Two equal members form the cantilever beam of a robot, one on each side of a travelling wrist. Datum: root face, beam's middle plane, top face.
- Welded at the root to a carriage plate and at 2,021 mm to a tip plate.
- Outer face 160 mm from the middle plane, against a sheet hood; moving parts reach 90 mm from that plane.
- Two cross plates, flush with the top, are welded to the inner face, and a bracket 120 mm long under the root.
- Moving hoses pass 130 mm below the top face, and the throttle screws on the claw's cylinders 125 mm below it as the jaws open.
- A rail pad 25 mm wide is welded along the top, centred 130 mm from the middle plane.
- Ten M5 hood screws on the outer face, 20 mm below the top, from 151 mm at 203 mm pitch; cable clips on the inner face.
- Root moment 1.9 kN m each; half of a 981 N load at 1,681 mm may bend it by 2 mm.
- 200 a year.

Stiffness decides here, and a closed section also resists twisting when the load is off centre. Hollow section 120 x 60 x 5 in S355 fits the room and comes in long lengths; it only needs sawing to 2,021 mm.

Its second moment is 2.95e6 mm⁴. Half the load bends it by 490 x 1,681³/(3 x 210,000 x 2.95e6) = 1.25 mm. The root stress is 1.9e6/49,200 = 39 MPa, low enough for a welded joint.

The 60 mm width puts the middle of the top face at 130 mm, right under the rail pad, and leaves 100 mm from the middle plane for the wrist. The 5 mm wall gives an M5 screw six turns of thread, so no nuts are needed inside.

The ten holes are tapped in both sides. One tube then serves left and right, and the inner holes take the clips and vent the tube.

The part in CadQuery (millimetres):

```python
"""Beam tube. The origin is the middle of its section at the root face, 130 mm from the beam's middle plane and 60 mm below the top face; x runs to the tip and z up."""

import cadquery as cq

COLUMN_W = 400
FACE_X = COLUMN_W / 2
GUIDE_TOTAL, GUIDE_PAD_T = 42, 13
FACE_ALLOWANCE = 1
CARRIAGE_X = FACE_X + GUIDE_PAD_T + GUIDE_TOTAL - FACE_ALLOWANCE
CARRIAGE_T = 15
BEAM_X = CARRIAGE_X + CARRIAGE_T
BEAM_TIP = 2298
BEAM_H = 120
BEAM_Z = 630
TUBE_W, TUBE_WALL, TUBE_R, TIP_T = 60, 5, 7.5, 8
TUBE_L = BEAM_TIP - TIP_T - BEAM_X
HOOD_SCREW_D = 5
HOOD_SCREW_XS = [420 + 203 * k for k in range(10)]
HOOD_SCREW_Z = 730

BEAM_TUBE_HOLES = [(x - BEAM_X, HOOD_SCREW_Z - BEAM_Z - BEAM_H / 2) for x in HOOD_SCREW_XS]

bore = (
    cq.Workplane("YZ")
    .rect(TUBE_W - 2 * TUBE_WALL, BEAM_H - 2 * TUBE_WALL)
    .extrude(TUBE_L)
    .edges("|X")
    .fillet(TUBE_R - TUBE_WALL)
)
screw_holes = (
    cq.Workplane("XZ")
    .pushPoints(BEAM_TUBE_HOLES)
    .circle(HOOD_SCREW_D / 2)
    .extrude(TUBE_W, both=True)
)

result = (
    cq.Workplane("YZ")
    .rect(TUBE_W, BEAM_H)
    .extrude(TUBE_L)
    .edges("|X")
    .fillet(TUBE_R)
    .cut(bore)
    .cut(screw_holes)
)
```
